A belt drive and a bundle of supply wires lie open on the side of a robot's forearm, next to people's hands. This part shuts them in. Datum: wrist centre, z toward the elbow, y outward.
- The casting ends in a flat seam at y = 60, about 170 × 77 mm in outline. Its sides should run on without a step.
- Two 30 mm pulleys turn at z = 0 and z = 95, up to y = 72.
- Wires arch up to y = 82 between z = 6 and 89.
- Two thread-forming screws, 2.9 × 16, come from the casting at x = ±23, z = 47.5. Their heads bear at y = 51. Round each, the seam has a recess 8 mm wide and 1.5 mm deep.
- A cable strap may be drawn round it; otherwise it bears only touch.
- It comes off for belt service. 50 a year.

The outside simply carries on the casting's curved surface, so the shape is double-curved all over. At 50 a year no mould pays, and sintered PA12 gives such a shell without tooling; it is then painted to match.

The wall is 2.5 mm, measured in the slanting sections that shape the shell. Square to the surface it is thinner: 2.1 to 2.4 mm over the top, 1.9 mm near the wrist and 1.8 mm at the rim's elbow end. That still sinters well, and is enough for a strap and for hands. The top stands at about y = 86, which leaves about 2 mm over the wires.

Two bosses of 7.6 mm come down from the shell and reach 1.5 mm past the seam into the casting's recesses. With 0.2 mm of play all round they place the cover, so it needs no other pins. Each has a 2.3 mm pilot, 11 mm deep. The screw's tip reaches y = 67, which gives 8.5 mm in the boss. The bosses run into the shell's wall, which ties them at their far ends.

The rim stops 0.1 mm short of the seam, so that the screws pull on the bosses and not on the rim. Sintering can stray by about 0.3 mm, which is more than that gap, so a rim that touches first is filed back until both bosses bear.

The part in build123d (millimetres):

```python
"""Forearm cover."""

import functools
import math
from build123d import *

SHOULDER_HEIGHT = 243.5
FOREARM = 227.6
PILOT_29 = 2.3
ALONG_Y = Rot(-90, 0, 0)
J1_SEAMS, J2_SEAMS, J3_SEAMS, J4_SEAMS, J5_SEAM, J6_SEAM, SEAM_GAP = (132.5, 171.5), (30, 53, 84), (41, 62), (-34, -85), 44, -42, 0.3
BELT_CENTRES = 95
COVER_SEAM = 60
COVER_WALL = 2.5
COVER_SCREW_X = 23
COVER_BOSS_D = 7
COVER_SPIGOT = 1.5
SHOULDER_END, FOREARM_END = J1_SEAMS[1] - SHOULDER_HEIGHT, FOREARM + J4_SEAMS[1]
SHOULDER_ROWS = [(39, SHOULDER_END, -39, SHOULDER_END, 39), (39, -64, -39, -62, 39), (36, -50, -39, -35, 39), (30, -43, -38, 2, 39), (28, -40, -30, 30, 39),
                 (28, -39, 0, 38, 39), (29, -39, 21, 39, 39), (J2_SEAMS[0], -39, J2_SEAMS[0], 39, 39)]
UPPER_ARM_ROWS = [(J2_SEAMS[2], 38.5, J2_SEAMS[2], -38.5, 38.5), (86, 38.5, 92, -38.5, 38.5), (90, 39, 116, -39, 38), (94, 43, 142, -20, 38), (95, 52, 150, 18, 37.5),
                  (96, 78, 152, 70, 36.5), (95, 122, 152, 130, 37), (93, 148, 148, 181, 37.5), (91, 158, 141, 223, 38), (84, 161, 112, 241, 38),
                  (71, 161.5, 79, 238.5, 38.5), (J3_SEAMS[1], 161.5, J3_SEAMS[1], 238.5, 38.5)]
FOREARM_ROWS = [(-37.8, FOREARM_END, 37.8, FOREARM_END, 37.8), (-37.8, 132, 37.8, 140, 37.8), (-40, 110, 50, 140, 38, 2.3, 2.6), (-41, 81, 66, 136, 39, 2.6, 3.5),
                (-31, 56, 77, 119, 40, 2.5, 3.6), (2, 56, 87, 101, 39.5, 2.8, 3.1), (34, 56, 87, 82, 38, 2.8, 2.4), (43, 50, 86, 54, 37.5, 2.8, 2.1),
                (43, 44, 87, 20, 37.5, 2.6, 2.1), (43, 40, 85, -19, 37.5, 2.2, 2.1), (43, 38, 69, -37.5, 37.5), (43.6, 37.5, 53, -37.5, 37.5),
                (J5_SEAM + SEAM_GAP, 37.5, J5_SEAM + SEAM_GAP, -37.5, 37.5)]
WRIST_ROWS = [(37.5, J6_SEAM, -37.5, J6_SEAM, 37.5), (37.5, -41, -37.5, -30, 37.5), (37.6, -39, -41, 8, 37.5, 2, 2.3), (38, -38, -40, 41, 37.5, 2, 2.3),
              (39, -37.6, 1, 45, 37.5, 2, 2.1), (41, -37.5, 30, 37.5, 37.5), (J5_SEAM - SEAM_GAP, -37.5, J5_SEAM - SEAM_GAP, 37.5, 37.5)]
ELBOW_UPRIGHT = [(39, J3_SEAMS[0], -39, J3_SEAMS[0], -39, 39), (39, 39, -39, 28, -39, 39), (39, 36, -42, -8, -41, 40, 2.1), (40, 34, -40, -50, -45, 38, 2.3),
                 (42, 33, 1, -50, -43, 36, 2.4), (45, 33, 38, -38, -27, 33, 2.2)]
ELBOW_ACROSS = [(48, -28, 71, 33, -36, 35), (49, -30, 115, 28, -39, 38), (49, -32, 128, 0, -39, 38.5), (49.2, -33, 124.8, -24, -37.8, 37.8),
                (49.2, J4_SEAMS[0], 124.8, J4_SEAMS[0], -37.8, 37.8)]


def around(diameter, angles):
    return [(diameter / 2 * math.cos(math.radians(a)), diameter / 2 * math.sin(math.radians(a))) for a in angles]


COVER_SCREWS = [(side * COVER_SCREW_X, -BELT_CENTRES / 2) for side in (1, -1)]


def discs(points, diameter, z=0):
    return Sketch([Face(Wire.make_circle(diameter / 2, Plane((x, y, z)))) for x, y in points])


def flat_row(ay, az, by, bz, half, inner=2, outer=2):
    """A section as centre, two half axes and fullness (2 is an ellipse), for a link that is symmetric about x = 0."""
    return 0, (ay + by) / 2, (az + bz) / 2, 0, (ay - by) / 2, (az - bz) / 2, half, 0, 0, inner, outer


def upright_row(ax, ay, bx, by, z0, z1, outer=2):
    return (ax + bx) / 2, (ay + by) / 2, (z0 + z1) / 2, (ax - bx) / 2, (ay - by) / 2, 0, 0, 0, (z1 - z0) / 2, 2, outer


def across_row(ax, az, bx, bz, y0, y1):
    return (ax + bx) / 2, (y0 + y1) / 2, (az + bz) / 2, 0, (y1 - y0) / 2, 0, (bx - ax) / 2, 0, (bz - az) / 2, 2, 2


LINK_ROWS = {"shoulder": [flat_row(*r) for r in SHOULDER_ROWS], "upper arm": [flat_row(*r) for r in UPPER_ARM_ROWS],
             "elbow": [upright_row(*r) for r in ELBOW_UPRIGHT] + [across_row(*r) for r in ELBOW_ACROSS],
             "forearm": [flat_row(*r) for r in FOREARM_ROWS], "wrist": [flat_row(*r) for r in WRIST_ROWS]}
SECTION_POINTS, SECTION_STEP = 48, 4


def section_at(rows, t):
    """The outline at t (0 to 1) of the smooth body that the rows control, as a cubic B-spline does."""
    spans = len(rows) - 3
    knots, t = [0, 0, 0, *range(spans + 1), spans, spans, spans], t * spans
    first = min(int(t), spans - 1)
    mix = rows[first:first + 4]
    for level in (1, 2, 3):
        shares = [(t - knots[first + j + level]) / (knots[first + j + 4] - knots[first + j + level]) for j in range(4 - level)]
        mix = [[p + (q - p) * s for p, q in zip(a, b)] for a, b, s in zip(mix, mix[1:], shares)]
    row, points = mix[0], []
    for u, v in around(2, [360 * k / SECTION_POINTS for k in range(SECTION_POINTS)]):
        power = row[9] if u > 0 else row[10]
        points.append(Vector(row[:3]) + (Vector(row[3:6]) * u + Vector(row[6:9]) * v) / (abs(u) ** power + abs(v) ** power) ** (1 / power))
    return points


def inset(row, inner, outer, flank):
    centre, across, side = Vector(row[:3]), Vector(row[3:6]), Vector(row[6:9])
    return (*(centre + across.normalized() * (outer - inner) / 2), *(across - across.normalized() * (inner + outer) / 2), *(side - side.normalized() * flank), *row[9:])


def outlines(link, walls=0):
    """Outlines at even steps along a link, inside its skin by one wall, or by walls given row by row."""
    rows, fine = LINK_ROWS[link], 100
    rows = [inset(row, *(walls[k] if isinstance(walls, tuple) else [walls] * 3)) for k, row in enumerate(rows)]
    rings, run = [section_at(rows, k / fine) for k in range(fine + 1)], [0]
    for a, b in zip(rings, rings[1:]):
        run.append(run[-1] + sum((q - p).length for p, q in zip(a, b)) / SECTION_POINTS)
    count, out = round(run[-1] / SECTION_STEP), []
    for step in range(count + 1):
        s = run[-1] * step / count
        k = min(sum(r <= s for r in run) - 1, fine - 1)
        out.append(section_at(rows, min((k + (s - run[k]) / (run[k + 1] - run[k])) / fine, 1)))
    return out


def through(rings, tolerance):
    """One smooth face through closed rings of points."""
    return Face.make_surface_from_array_of_points([ring + ring[:1] for ring in rings], tol=tolerance, min_deg=3, max_deg=5)


def rims(face):
    return [Wire([edge]) for edge in face.edges() if (edge @ 0 - edge @ 1).length < 1e-5]


@functools.cache
def skin(link, walls=0):
    """A link's outer body, lofted through its outlines; with walls, the room inside it."""
    side = through(outlines(link, walls), 0.05)
    return Solid(Shell([side, *map(Face, rims(side))]))


on_seam = Pos(0, COVER_SEAM, 0) * ALONG_Y
with BuildPart() as cover:
    add(skin("forearm"))
    add(skin("forearm", COVER_WALL), mode=Mode.SUBTRACT)
    split(bisect_by=Plane.XZ.offset(-COVER_SEAM - 0.1), keep=Keep.BOTTOM)
    with BuildPart(mode=Mode.PRIVATE) as bosses:  # their ends sit in the casting's counterbores
        extrude(on_seam * discs(COVER_SCREWS, COVER_BOSS_D + 0.6, -COVER_SPIGOT), 30)
        add(skin("forearm", COVER_WALL / 2), mode=Mode.INTERSECT)
    add(bosses.part)
    extrude(on_seam * discs(COVER_SCREWS, PILOT_29, -COVER_SPIGOT), 11, mode=Mode.SUBTRACT)

result = cover.part
```
